Before the heat sealer, cover tape runs under a round pin that reaches out over the track. This post holds the pin's rear end on top of the rear rail. Measure from the rail's tape-side face and its top. The rail is 25 mm wide. The pin is 12 mm thick, lies square across the rail with its axis 9.3 mm above it, and ends 88 mm in front of the rail's tape-side face. It must come out without tools. A collar on the pin reaches back to 5.6 mm behind that face. The rail has an M4 thread, 10 mm deep, 12 mm to the right of the pin's axis and 14.6 mm back. Neighbours leave 40 mm free to the left of the axis and 20 mm to the right. Reel drag puts about 1.3 N on the tape, so up to 2.6 N on the pin. One per machine, 150 a year.

A small block is enough: 27 × 17 × 28 mm, milled from 6061 and anodised. Its front face stands 0.5 mm behind the collar, and its back stays within the rail's width.

The 12 mm bore runs through all 17 mm, so the pin is held over more than its own diameter. Its height is given, and 3.3 mm of metal remains under it. An M4 thread from the top meets the bore; a thumb screw there clamps the pin and frees it by hand.

The fixing screw stands beside the bore with 3.75 mm of wall between them. Its head is sunk 6 mm, which leaves 22 mm under it, so an M4 × 30 screw enters the rail by 8 of its 10 mm. One screw will do: 2.6 N at the pin's tip, tipping the post about its rear edge, pulls it with 2.6 × 111 / 8.5 = 34 N.

The part in OpenSCAD (millimetres):

```openscad
// Guide post. x = 0 is the pin's axis, z = 0 the rail's top, and y = 0 the tape's rear edge,
// which lies 3.1 behind the rail's tape-side face; y runs to the back.
// RAIL_LOW, RAIL_TOP and GUIDE_PIN_Z are heights above the bench.

$fn = 96;
eps = 0.01;

CLEARANCE = 4.5;  // M4
COUNTERBORE = 8;  // M4
LEAD_IN = 0.5;
RAIL = 25;
RAIL_LOW = 225;
RAIL_TOP = RAIL_LOW + RAIL;
GUIDE_PIN_D = 12;
GUIDE_POST_Y = [3, 20];
GUIDE_POST_H = 28;
GUIDE_POST_SCREW = 12;
GUIDE_POST_X = [-9, 18];
POST_GRIP = 22;  // the grip is what lies under the screw's head
GUIDE_COLLAR_D = 18;
GUIDE_PIN_Z = RAIL_TOP + 0.3 + GUIDE_COLLAR_D / 2;  // the thickest tape and the front rail pass under the collars

middle = (GUIDE_POST_Y[0] + GUIDE_POST_Y[1]) / 2;
pin = GUIDE_PIN_Z - RAIL_TOP;


// A box between the given faces.
module block(xs, ys, zs) {
    translate([xs[0], ys[0], zs[0]])
        cube([xs[1] - xs[0], ys[1] - ys[0], zs[1] - zs[0]]);
}

// A reamed or bored hole with a lead-in, upwards from z = 0.
module seat(d, depth) {
    translate([0, 0, -eps]) {
        cylinder(h = depth + eps, d = d);
        cylinder(h = LEAD_IN + 2 * eps, r1 = d / 2 + LEAD_IN + eps, r2 = d / 2 - eps);
    }
}

// A through hole for a screw, with its head's seat at the height of the grip.
module counterbored(height, grip) {
    translate([0, 0, -eps])
        cylinder(h = height + 2 * eps, d = CLEARANCE);
    translate([0, 0, grip])
        cylinder(h = height - grip + eps, d = COUNTERBORE);
}


difference() {
    block(GUIDE_POST_X, GUIDE_POST_Y, [0, GUIDE_POST_H]);

    translate([0, GUIDE_POST_Y[0], pin])
        rotate([-90, 0, 0])
            seat(GUIDE_PIN_D, RAIL);

    // tapped M4, from the pin's axis out through the top
    translate([0, middle, pin])
        cylinder(h = GUIDE_POST_H, d = 4);

    translate([GUIDE_POST_SCREW, middle, 0])
        counterbored(GUIDE_POST_H, POST_GRIP);
}
```
